1200 a year are needed, four for each machine.

- Job: stop a hand knob from working loose. The knob clamps a sliding rail that is jolted at every print, several hundred times an hour.
- The knob has an M8 steel stud, 20 mm long, which goes down through a tapped lug 9 mm thick and presses on a bar beneath.
- When tight, 11 mm of stud is free between the lug's top and the knob's hub. The hub is 20 mm across and 13 mm high; above it the knob spreads to 40 mm.
- This part must be set and released by hand, without tools.
- A fixed arm stands 31 mm from the stud's axis. A recessed screw head in the lug begins 20 mm from the axis.
- Ink, solvent and wet gloves.

It is a lock nut for fingers. An ordinary M8 nut would need a spanner under the knob, so I make a disc 36 mm across with a knurled rim. It reaches 8 mm beyond the hub all round, where fingers can grip it. It still clears the arm by 13 mm and leaves the lug's screw head uncovered. Smooth steel would slip in wet gloves, so the rim has a straight knurl of 1 mm pitch on the 4 mm between the chamfers, 36 mm across its crests. Its ridges lie across the fingers' pull. The program calls for it in a note and draws only the plain cylinder round the crests.

The disc is 6 mm thick. That gives almost five turns of M8 thread, plenty for hand torque, and leaves 5 mm of the 11 mm free, so it can be backed off the lug before the knob is turned.

I turn it from free-cutting steel bar: knurl, drill, tap, chamfer both edges by 1 mm and part off in one chucking. At 1200 a year that suits a bar lathe. Zinc plating protects it from wet hands and washing.

CAD program (FreeCAD, mm):

```python
"""Lock wheel."""

import FreeCAD as App
import Part
from FreeCAD import Vector

# Rim between the chamfers: straight knurl, pitch 1, diameter 36 over the crests
wheel = Part.makeCylinder(18, 6)
rims = [e for e in wheel.Edges if isinstance(e.Curve, Part.Circle)]
wheel = wheel.makeChamfer(1, rims)
wheel = wheel.cut(Part.makeCylinder(4, 6))

result = wheel
Part.show(result)
```
